- Carries an X-ray detector's lift from the upper end of a C-arm's arc.
- Datum: x forward from the arc's end face, y from the arc's middle plane toward the beam, z as height above the arc's centre.
- Arc end: M12 threads at z = 677, y = ±33 and z = 765, y = ±18; 8 mm pins at z = 771, y = ±35. Cables come out of its hollow middle.
- Lift plate: seats at y = 155, with four M10 screws at x = 29 and 101, z = 668 and 688, pins at x = 45 and 120, z = 678, and a 36 mm cable hole at x = 74.
- The lift's housing has its rear wall at y = 108 and moves 200 mm up and 100 mm down past the bracket. The slot that this needs should be short.
- Also on the bracket: a 5 mm shutter that covers this slot, seated at y = 101 with four M6 screws at x = 30 and 110, z = 725 and 765; a 2 mm lid on the open side, with four M4 screws at y = 80 and -40, z = 653.6 and 790.4; and a cable standoff with an M5 stud at y = 80, z = 678.
- Load: 55 kg, centred at y = 370, in every tilt.
- Yearly need: 200.

The bracket has to turn a corner, carry 200 N m (55 kg × 9.81 × 0.37 m) and hide cables. A tray cast in A356 does all three: a 16 mm web on the arc's end and 10 mm walls (14 to 17 mm at the lift seat, for its threads and pins) round a trough 130 mm deep overall, open to the front for laying cables.

Where it enters the housing I lower it to a neck that ends at z = 707 instead of 792. That shortens the housing's slot by 85 mm. Bending in the neck is about 3 MPa, so the lower height costs little.

Sand casting suits 200 a year. All walls draft 1.5° toward the open side, and the core forms the trough. The arc seat, the lift seat, the neck's top and the step above it are milled; the shutter on that step clears the housing by only 2 mm. A 54 × 58 mm window in the web meets the arc's hollow. On the arc's side one pin has a hole and the other a slot; the pins for the lift plate sit tight in the bracket.

The part in build123d (millimetres):

```python
"""Upper bracket. x and z are the brief's; y runs the other way, from the beam, so the arc's middle plane lies at y = 500 and the lift seat at y = 345."""

import math
from functools import cache
from typing import NamedTuple
from build123d import *

X = Vector(1, 0, 0)
Y = Vector(0, 1, 0)
ISO_Z = 1067
FLOOR = Location()  # no shift; this solid is built about the isocentre
CENTRE = Pos(0, 0, ISO_Z)  # where the isocentre stands above the floor in the whole machine; it doesn't move this solid
CAST_DRAFT, CAST_STOCK = 1.5, 3
PILOT_PLAY = 0.04
DOWEL_D, DOWEL_L, DOWEL_PROUD, DOWEL_TIGHT, DOWEL_LOOSE = 8, 20, 8, 7.99, 8.02
DOWEL_SLOT, DOWEL_SLOT_DEPTH = (10, DOWEL_D + PILOT_PLAY), DOWEL_PROUD + 1  # length and width of the slot for the second dowel of a pair
ARC_R = (665, 780)
ARC_Y = 500
TRACK_R = (720, 762)
ARC_PORTS = [(677, 33), (765, 18)]  # screw ports in the section: radius, distance from the middle
ENTRY_DEPTH = 25
TRAY_R, TRAY_HALF, TRAY_DEPTH, TRAY_WALL, TRAY_WEB, TRAY_CORNER, LID_T = (652, 792), 73, 130, 10, 14, 22, 2
UPPER_TRAY_Y, LOWER_TRAY_Y = 345, 105
TRAY_HEEL = 60  # radius of the lower bracket's outer corner; not used here
NECK_Y, NECK_Z, NECK_TOP, NECK_BORE = 399, 678, 707, 36  # the upper bracket enters the lift housing by a low neck
SHUTTER_T = 5
SADDLE = ((-34, 164), (325, 345), (630, 814))
LIFT_Z = 722
LIFT_CABLE_X = 74


class Screws(NamedTuple):
    """A set of like fasteners. Each place is on the face under the head, with z pointing out; grip is what they pass before their thread."""
    name: str
    kind: str
    d: float
    length: float
    grip: float
    places: list
    frame: Location = FLOOR
    height: float = 0
    socket: float = 0
    stroke: float = 0


CLEARANCE = {3: 3.4, 4: 4.5, 5: 5.5, 6: 6.6, 8: 9, 10: 11, 12: 13.5, 16: 18.5, 20: 22}
PITCH = {3: 0.5, 4: 0.7, 5: 0.8, 6: 1, 8: 1.25, 10: 1.5, 12: 1.75, 16: 1.5, 18: 1, 20: 2.5}
CAP_HEAD = {3: (5.5, 2.5), 4: (7, 3), 5: (8.5, 4), 6: (10, 5), 8: (13, 6), 10: (16, 8), 12: (18, 10)}  # head, key


def at(point, axis, x=None):
    return Plane(origin=point, z_dir=axis, x_dir=x).location


def corners_of(place, length, width):
    return [place * Pos(i * length / 2, j * width / 2) for i in (-1, 1) for j in (-1, 1)]


def middle(span):
    return (span[0] + span[1]) / 2


def size(span):
    return span[1] - span[0]


def standoffs(name, height, places, frame=FLOOR, grip=0, d=5, socket=4):
    """d is the thread of the stud, socket that in the top."""
    return Screws(name, "standoff", d, 2 * d, grip, places, frame, height, min(d, socket))


def dowels(name, places):
    """Each place is on the joint's face, with z pointing from the piece that holds the pin into the one that it locates."""
    return Screws(name, "ISO2338", DOWEL_D, DOWEL_L, 0, places, CENTRE)


CALIPER_R = middle((TRACK_R[1], ARC_R[1]))
UPPER_TRAY_SCREWS, LOWER_TRAY_SCREWS = (
    Screws(name, "ISO4762", 12, 40, TRAY_WEB, [at((TRAY_WEB, ARC_Y + s * y, up * r), X) for r, y in ARC_PORTS for s in (-1, 1)], CENTRE)
    for name, up in (("Upper bracket screw", 1), ("Lower bracket screw", -1)))
RIM_GROWTH = TRAY_DEPTH * math.tan(math.radians(CAST_DRAFT))
RIM_R = (TRAY_R[0] - RIM_GROWTH + TRAY_WALL / 2, TRAY_R[1] + RIM_GROWTH - TRAY_WALL / 2)
UPPER_LID_SCREWS, LOWER_LID_SCREWS = (
    Screws(name, "ISO7380", 4, 10, LID_T, [at((TRAY_DEPTH + LID_T, y, up * r), X) for y in ys for r in RIM_R], CENTRE)
    for name, up, ys in (("Upper lid screw", 1, (420, 540)), ("Lower lid screw", -1, (150, 330, 510))))
ARC_DOWELS = dowels("Arc dowel", [at((0, ARC_Y + s * 35, up * CALIPER_R), X) for up in (1, -1) for s in (-1, 1)])
ARC_DOWEL_PAIRS = ARC_DOWELS.places[:2], ARC_DOWELS.places[2:]
SHUTTER_SCREWS = Screws("Shutter screw", "ISO10642", 6, 16, SHUTTER_T, corners_of(at((TRAY_DEPTH / 2 + 5, NECK_Y - SHUTTER_T, NECK_TOP + 38), -Y, X), 80, 40), CENTRE)
TRAY_CABLE_POSTS = standoffs("Bracket cable standoff", 50, [at((TRAY_WEB, y, z), X, Y) for y, z in ((420, NECK_Z), (380, -LIFT_Z))], CENTRE, socket=5)
SADDLE_SCREWS = Screws("Saddle screw", "ISO4762", 10, 35, size(SADDLE[1]), corners_of(at((middle(SADDLE[0]), SADDLE[1][0], NECK_Z), -Y, X), 72, 20), CENTRE)
SADDLE_DOWELS = dowels("Saddle dowel", [at((x, UPPER_TRAY_Y, NECK_Z), -Y) for x in (45, 120)])
CUT = Mode.SUBTRACT
STANDING = (Align.CENTER, Align.CENTER, Align.MIN)


def across(y):
    """The plane at y with x and z as its coordinates; it faces the viewer."""
    return Plane.XZ.offset(-y)


def block(x, y, z, mode=Mode.ADD):
    with Locations((middle(x), middle(y), middle(z))):
        Box(abs(size(x)), abs(size(y)), abs(size(z)), mode=mode)


def rod(d, start, end, places=(FLOOR,), mode=Mode.ADD):
    with Locations(*[p * Pos(0, 0, start) for p in places]):
        Cylinder(d / 2, end - start, align=STANDING, mode=mode)


def outline(corners):
    """A face inside corners (u, v) or (u, v, radius)."""
    points, ends, edges = [Vector(*c[:2]) for c in corners], [], []
    for k, corner in enumerate(corners):
        here, radius = points[k], corner[2] if len(corner) > 2 else 0
        back, on = (points[k - 1] - here).normalized(), (points[(k + 1) % len(points)] - here).normalized()
        half = math.radians(back.get_angle(on)) / 2
        ends.append((here + back * (radius / math.tan(half)), here + on * (radius / math.tan(half))))
        if radius:
            edges.append(Edge.make_three_point_arc(ends[k][0], here + (back + on).normalized() * (radius / math.sin(half) - radius), ends[k][1]))
    edges += [Edge.make_line(ends[k - 1][1], ends[k][0]) for k in range(len(ends)) if (ends[k - 1][1] - ends[k][0]).length > 1e-6]
    face = Face(Wire.combine(edges, tol=1e-5)[0])
    return face if face.normal_at().Z > 0 else -face


def panel(u, v, radius=0):
    return outline([(u[0], v[0], radius), (u[1], v[0], radius), (u[1], v[1], radius), (u[0], v[1], radius)])


def slab(plane, face, depth, mode=Mode.ADD, taper=0):
    extrude(plane * face, amount=depth, taper=taper, mode=mode)


@cache
def spun(*profile):
    """A solid of revolution about z through points (radius, z)."""
    with BuildPart() as part:
        revolve(Plane.XZ * outline(profile), Axis.Z)
    return part.part


def seen_from(place, screws, which=slice(None)):
    """The same screws, or some of them, in the coordinates of a piece that stands at place."""
    return screws._replace(places=[place.inverse() * p for p in screws.places[which]])


def clearance(*sets, counterbore=0):
    for s in sets:
        r, head = CLEARANCE[s.d] / 2, 1.12 * s.d
        if s.kind == "ISO10642":
            mouth = ((0, counterbore), (head + counterbore, counterbore), (r, r - head))
        elif counterbore:
            mouth = ((0, counterbore), (CAP_HEAD[s.d][0] / 2 + 0.5, counterbore), (CAP_HEAD[s.d][0] / 2 + 0.5, 0), (r, 0))
        else:
            mouth = ((0, 0.5), (r, 0.5))
        with Locations(*s.places):
            add(spun(*mouth, (r, -s.grip - 0.5), (0, -s.grip - 0.5)), mode=CUT)


def thread_depth(s):
    return math.ceil(s.length - s.grip + 2 * PITCH[s.d])


def tapped(*sets, through=0):
    """Tapped holes, through a wall of the given thickness, or blind with the tap drill running on."""
    for s in sets:
        r, core, depth = s.d / 2, (s.d - PITCH[s.d]) / 2, through or thread_depth(s)
        pilot = depth + math.ceil(2 * PITCH[s.d])
        floor = ((0, -depth),) if through else ((core, -depth), (core, -pilot), (0, -pilot - 0.6 * core))
        with Locations(*[p * Pos(0, 0, -s.grip) for p in s.places]):
            add(spun((0, 0.3), (r, 0.3), (r, -depth), *floor), mode=CUT)


def reamed(places, d, depth, blind=False):
    """Dowel holes: the tight ones lie behind their places, the loose ones before them."""
    way, core = -1 if d < DOWEL_D else 1, (DOWEL_D - 0.1) / 2
    floor = ((core, depth), (core, depth + 2), (0, depth + 2 + 0.6 * core)) if blind else ((0, depth),)
    with Locations(*places):
        add(spun(*((r, way * z) for r, z in ((0, 0), (d / 2, 0), (d / 2, depth), *floor))), mode=CUT)


def dowel_slot(pair):
    """The mouth of the slot for a pair's second dowel; it points at the first."""
    first, second = pair
    length, width = DOWEL_SLOT
    return Plane(second.position, first.position - second.position, second.z_axis.direction) * panel((-length / 2, length / 2), (-width / 2, width / 2), width / 2)


def hole_and_slot(pair, depth, blind=False):
    """The first dowel locates a piece in a reamed hole. The second only keeps it from turning, so their distance needn't be close."""
    reamed(pair[:1], DOWEL_LOOSE, depth, blind)
    extrude(dowel_slot(pair), amount=DOWEL_SLOT_DEPTH, mode=CUT)


def tray_plan(up, front, inset=0, open_end=False):
    """An end bracket's rim, seen along x; up is 1 at the arc's top and -1 at its bottom."""
    grow, corner = RIM_GROWTH - inset, TRAY_CORNER - inset
    back, low, high = ARC_Y + TRAY_HALF + grow, up * (TRAY_R[0] - grow), up * (TRAY_R[1] + grow)
    step, neck = (NECK_Y + inset, NECK_TOP - inset) if inset else (NECK_Y - 2 - RIM_GROWTH, NECK_TOP + 2 + RIM_GROWTH)
    end = [(step, high, 8), (step, neck, 6), (front, neck, 8)] if up > 0 else [(front, high, 0 if open_end else 8)]
    return outline([(front, low, 0 if open_end else 8), (back, low, corner), (back, high, corner if up > 0 else TRAY_HEEL - inset), *end])


def tray_outside(up):
    """An end bracket as its pattern forms it, with stock on its seat and its end."""
    front = (UPPER_TRAY_Y if up > 0 else LOWER_TRAY_Y) - 2 - RIM_GROWTH
    with BuildPart() as part:
        extrude(-(Plane.YZ.offset(TRAY_DEPTH) * tray_plan(up, front, open_end=up < 0)), amount=TRAY_DEPTH + CAST_STOCK, taper=CAST_DRAFT)
    return part.part


def tray_core(up, prints=0):
    """Its trough. The upper bracket's is closed at the lift's end; only the lower bracket's has an open end."""
    mouth = Plane.YZ.offset(TRAY_DEPTH) * tray_plan(up, UPPER_TRAY_Y + 14 if up > 0 else LOWER_TRAY_Y - 25, TRAY_WALL)
    with BuildPart() as part:
        extrude(-mouth, amount=TRAY_DEPTH - TRAY_WEB - 2, taper=CAST_DRAFT)
        fillet(part.edges().group_by(Axis.X)[0], 4)
        if prints:
            extrude(mouth, amount=prints, taper=2 * CAST_DRAFT)
    return part.part


def tray_window(up):
    return panel((ARC_Y - 27, ARC_Y + 27), (up * (ARC_R[0] + ENTRY_DEPTH), up * (TRACK_R[1] - 14)), 12)


def tray_machining(up, *sets):
    """The seat on the arc's end, the cable window, and spot faces with their holes."""
    split(bisect_by=Plane.YZ, keep=Keep.TOP)
    slab(Plane.YZ, tray_window(up), TRAY_WEB + 3, CUT)
    post = seen_from(FLOOR, TRAY_CABLE_POSTS, slice(up < 0, 1 + (up < 0)))
    rod(20, 0, 20, [p for s in (*sets, post) for p in s.places], CUT)
    clearance(*sets)
    tapped(post, through=TRAY_WEB)
    hole_and_slot(ARC_DOWEL_PAIRS[up < 0], DOWEL_SLOT_DEPTH, blind=True)


with BuildPart() as part:
    add(tray_outside(1))
    add(tray_core(1), mode=CUT)
    tray_machining(1, UPPER_TRAY_SCREWS)
    split(bisect_by=-across(UPPER_TRAY_Y), keep=Keep.TOP)
    block((0, TRAY_DEPTH), (UPPER_TRAY_Y, NECK_Y), (NECK_TOP, TRAY_R[1] + 10), CUT)
    rod(NECK_BORE, 0, 22, [at((LIFT_CABLE_X, UPPER_TRAY_Y, NECK_Z), Y)], CUT)
    reamed(SADDLE_DOWELS.places, DOWEL_TIGHT, 22)
    tapped(SHUTTER_SCREWS, through=TRAY_WALL + 5)
    tapped(SADDLE_SCREWS, through=22)
    tapped(UPPER_LID_SCREWS)

result = part.part
```
